If a vacuum pump stops, this shutter must close its inlet from below, pressing a 21 × 5 mm O-ring against the end of the inlet tube, which is 24 mm inside and 28 mm outside. With that tube end as datum, the shut shutter backs the ring 4.3 mm below it and stands on a 10 mm piston stem whose end, with an M6 thread 11 mm deep, lies 44 mm below; it opens by moving 8 mm down in a room 41.3 mm across there, and must then leave at least the tube's area free. It is fitted from above before the tube is in place, with the stem held still; shut, it bears 1 bar of air from below, opening may have to pull it off against that air, and it meets water and solvent vapour and oil, at 2,400 pieces a year.

Shut, the shutter carries air pressure over the ring's 26 mm sealing line: 531 mm² × 0.1 N/mm² = 53 N, which helps it seal. The disc is 31 across, as wide as the ring, and 4 thick. Round it 585 mm² stays free in the 41.3 mm room, against 452 mm² in the inlet tube.

I turn it from 6061 bar, which cuts fast and stands the vapours bare, with no paint in the vacuum. Disc, 10 mm stem and M6 stud are one piece. The weakest place is the 4.6 mm neck behind the thread, where a pull of 53 N makes 3.2 MPa.

A 21 mm nose centres the O-ring, and a lip of 22.2 keeps it from being sucked off. The nose enters the tube by 1.2 mm with 0.9 to spare all round. No spanner reaches the stem from above, so two 3 mm holes in the nose take a peg key.

The model, in build123d:

```python
"""Shutter. z = 0 is the end of the piston stem, and z points up; shut, the inlet tube's end lies at z = 44."""

from build123d import *

def pair(*spots):
    return [(side * a, b) for a, b in spots for side in (-1, 1)]


STUB_L = 34
INLET_Z = 148
PISTON_TOP = 21
STEM_D = 10
STEM_L = 49
PEG_D = 3
PEG_HOLES = pair((6, 0))
SHUTTER_D, SHUTTER_T, SHUTTER_RING, SHUTTER_GAP, SHUTTER_GROOVE, SHUTTER_NOSE = 31, 4, 21, 4.3, 4, 5.5
SHUTTER_L = INLET_Z - STUB_L - SHUTTER_GAP - PISTON_TOP - STEM_L
ADD = Mode.ADD
CUT = Mode.SUBTRACT


def level(z):
    return Plane.XY.offset(z)


def rise(plane, sketch, length, taper=0, mode=ADD):
    """Extrudes a sketch from a plane, with its normal or against it; the draft narrows it."""
    solid = extrude(sketch, abs(length), dir=(0, 0, 1), taper=taper, mode=Mode.PRIVATE)
    add(plane * (solid if length > 0 else solid.mirror(Plane.XY)), mode=mode)


def bosses(plane, spots, d, length, taper=0, mode=ADD):
    with BuildSketch() as sketch:
        with Locations(*spots):
            Circle(d / 2)
    rise(plane, sketch.sketch, length, taper, mode)


def holes(plane, spots, d, depth, taper=0):
    bosses(plane, spots, d, depth, taper, CUT)


def turned(profile, mode=ADD, arc=360):
    """Revolves points (r, z) about z."""
    with BuildSketch(Plane.XZ) as sketch:
        Polygon(*profile, align=None)
    revolve(sketch.sketch, Axis.Z, arc, mode=mode)


nose, under, lip, top = SHUTTER_RING / 2, SHUTTER_L - SHUTTER_T, SHUTTER_L + SHUTTER_GROOVE, SHUTTER_L + SHUTTER_NOSE
with BuildPart() as part:
    turned([(0, -9), (2.3, -9), (3, -8.3), (3, -2), (2.3, -2), (2.3, 0), (STEM_D / 2, 0), (STEM_D / 2, under), (SHUTTER_D / 2, under),
        (SHUTTER_D / 2, SHUTTER_L), (nose, SHUTTER_L), (nose, lip), (nose + 0.6, lip), (nose + 0.6, top - 0.5), (nose, top), (0, top)])
    holes(level(top), PEG_HOLES, PEG_D, -4)

result = part.part
```
